The lower links of a tractor pull a rotary tiller by two clevises on its front beam. The beam is a 50 mm square tube with 10 mm corner radii, set on its corner. Design the jaw: two identical ones, front and back, close on the tube, hold by grip, and let go so that the clevis can slide along. Each front jaw carries two 12 mm upright plates, 50 mm apart inside, that reach forward to the link pin 113 mm ahead of the tube's centre. The pin sees 3.8 kN up or down and 2.6 kN sideways. Behind the tube's centre there is 55 mm of room. Outdoors, muddy, adjusted with hand tools. Four per machine, 1,600 a year.

A 90 degree vee suits a tube that stands on its corner: it can't turn under the pin's 3.8 kN × 113 mm = 430 N m. The inside bend radius is 10 mm, the same as the tube's corner.

I cut the jaw from 8 mm S355 by laser and bend it, the vee first and then the two feet. It is 100 mm wide, which leaves 13 mm beside each upright plate for a weld, and 150 mm high. One M16 bolt goes through each foot, 56 mm from the middle, between the plates where a socket reaches it.

The feet stay 16 mm apart, so all the squeeze goes into the tube. It also means that the feet bend: 11 kN a bolt on a 34 mm lever is the elastic limit of the 100 × 8 section. At a friction of 0.15 that still grips with about 9 kN along the beam. The usual 200 N m for an M16 8.8 would pull some 60 kN and bend the feet for good. So the bolts are tightened with a torque wrench, their threads dry, to only 30 N m beyond the locknut's own drag. That gives 30 N m / (0.2 × 16 mm) = 9.4 kN a bolt and a grip of 8 kN, three times the pin's 2.6 kN. Oiled threads would pull 30 N m / (0.15 × 16 mm) = 12.5 kN, past the limit. A weatherproof label of 35 × 18 mm therefore reads "M16: 30 N m + nut drag, no oil". It is stuck on after painting, between the upright plates, on the upper slope of each front jaw's vee, which is flat for 21 mm and faces whoever holds the wrench. The manual repeats the figure, because mud and scraping can take a label off.

The part in CadQuery (millimetres):

```python
"""Hitch jaw."""

from math import radians, sin
import cadquery as cq

CLEAR = {8: 9, 10: 11, 12: 13.5, 16: 17.5}  # clearance holes
BEND_R = {1.5: 3, 3: 4, 4: 5, 6: 8, 8: 10}  # inside radius for each thickness
BEAM = 50
JAW_T, JAW_W, JAW_H, JAW_GAP, JAW_BOLT = 8, 100, 150, 16, 56

JAW_VEE = (BEAM + JAW_T) / 2 / sin(radians(45))
JAW_Y = (JAW_GAP + JAW_T) / 2


def jaw_side(offset):
    """One side of the bent strip with sharp corners, offset from its middle line."""
    y = JAW_Y - offset
    vee = JAW_VEE - offset / sin(radians(45))
    return [(-y, -JAW_H / 2), (-y, y - vee), (-vee, 0), (-y, vee - y), (-y, JAW_H / 2)]


def is_bend(e):
    return abs(e.Center().z) < JAW_BOLT


def is_inside(e):
    """The inside corners of the bends lie between the middle line's extremes."""
    return -JAW_VEE < e.Center().y < -JAW_Y


body = (
    cq.Workplane("YZ")
    .polyline(jaw_side(-JAW_T / 2) + jaw_side(JAW_T / 2)[::-1])
    .close()
    .extrude(JAW_W / 2, both=True)
)
body = body.edges("|X").filter(lambda e: is_bend(e) and is_inside(e)).fillet(BEND_R[JAW_T])
body = body.edges("|X").filter(lambda e: is_bend(e) and not is_inside(e)).fillet(BEND_R[JAW_T] + JAW_T)
body = body.edges("|Y").filter(lambda e: abs(e.Center().z) > JAW_BOLT).fillet(8)

# The feet yield at 11 kN a bolt: tighten to 30 N m beyond the locknut's drag, threads dry
bolts = (
    cq.Workplane("XZ")
    .pushPoints([(0, -JAW_BOLT), (0, JAW_BOLT)])
    .circle(CLEAR[16] / 2)
    .extrude(JAW_GAP + JAW_T)
)

result = body.cut(bolts)
```
